Each outer wing panel of our drone plugs onto the centre section, and this part carries all the bending across the joint. It stays in the outer panel and slides into the centre one whenever the drone is rigged.

Measured from the joint plane:
- Inboard is a reamed socket of 25 mm diameter, 155 mm deep, in a bare 7075-T6 spar tube of 28 mm outside diameter. An M4 lock screw enters from one side, 60 mm in, and finds its thread in a plug inside your part.
- Outboard is a plain spar tube with a 25.2 mm bore, open for well over 200 mm.

A 4 g gust bends the joint with 143 N m. A separate pin stops the panel from twisting. Rigging is done in the field by hand, with some dust about. There are two per drone, so 120 a year.

At the joint plane nothing else carries the 143 N m, so strength sets the material: 7075-T6. The hard-anodised coat carries no load. The metal under it is 24.84 mm outside and 21.43 mm inside, with a section modulus of 671 mm³. The stress is 213 MPa, against a yield near 500 MPa.

It is 300 mm long, half on each side. The inboard 150 mm leaves 5 mm free at the bottom of the socket. The long grip keeps the side forces low and the panel free of rattle.

I cut it from tube, turn a lead on the inboard end, 1 mm in radius over 4 mm, and grind the outside. Grinding holds the 0.1 mm clearance in the reamed socket. The outboard half is bonded into its wider bore.

The socket is bare, and bare aluminium that slides in bare aluminium with dust between can gall and seize. So the joiner is hard anodised all over before it is bonded. I grind it to 24.87 mm, and a coat 0.03 mm thick, half of which grows outward, brings the outside to 24.9 mm. The coat is left unsealed, so that the adhesive grips it.

One 4.2 mm hole passes the lock screw, 90 mm from the inboard end. By then the socket has taken over part of the bending.

CAD program (CadQuery, mm):

```python
"""Wing joiner.

z runs outboard along its axis. The origin is at the lock hole, 60 mm inboard of the joint plane.
JOINT_Y and LOCK_Y are measured from the middle of the drone.
JOINER_D is the size over the hard-anodised coat; the metal is ground to 24.87 first.
"""

import cadquery as cq

JOINT_Y = 600
JOINER_D, JOINER_BORE, JOINER_LENGTH, JOINER_LEAD, LOCK_Y = 24.9, 21.4, 300, (1, 4), 540

JOINER_ENDS = (JOINT_Y - LOCK_Y - JOINER_LENGTH / 2, JOINT_Y - LOCK_Y + JOINER_LENGTH / 2)
JOINER_PROFILE = [(JOINER_D / 2 - JOINER_LEAD[0], JOINER_ENDS[0]), (JOINER_D / 2, JOINER_ENDS[0] + JOINER_LEAD[1]), (JOINER_D / 2, JOINER_ENDS[1])]


def make_joiner():
    tube = (
        cq.Workplane("XZ")
        .polyline([(JOINER_BORE / 2, JOINER_ENDS[0]), *JOINER_PROFILE, (JOINER_BORE / 2, JOINER_ENDS[1])])
        .close()
        .revolve(360, (0, 0), (0, 1))
    )
    lock_hole = cq.Workplane("XZ", origin=(0, 5 - JOINER_D / 2, 0)).circle(4.2 / 2).extrude(6)
    return tube.cut(lock_hole)


result = make_joiner()
```
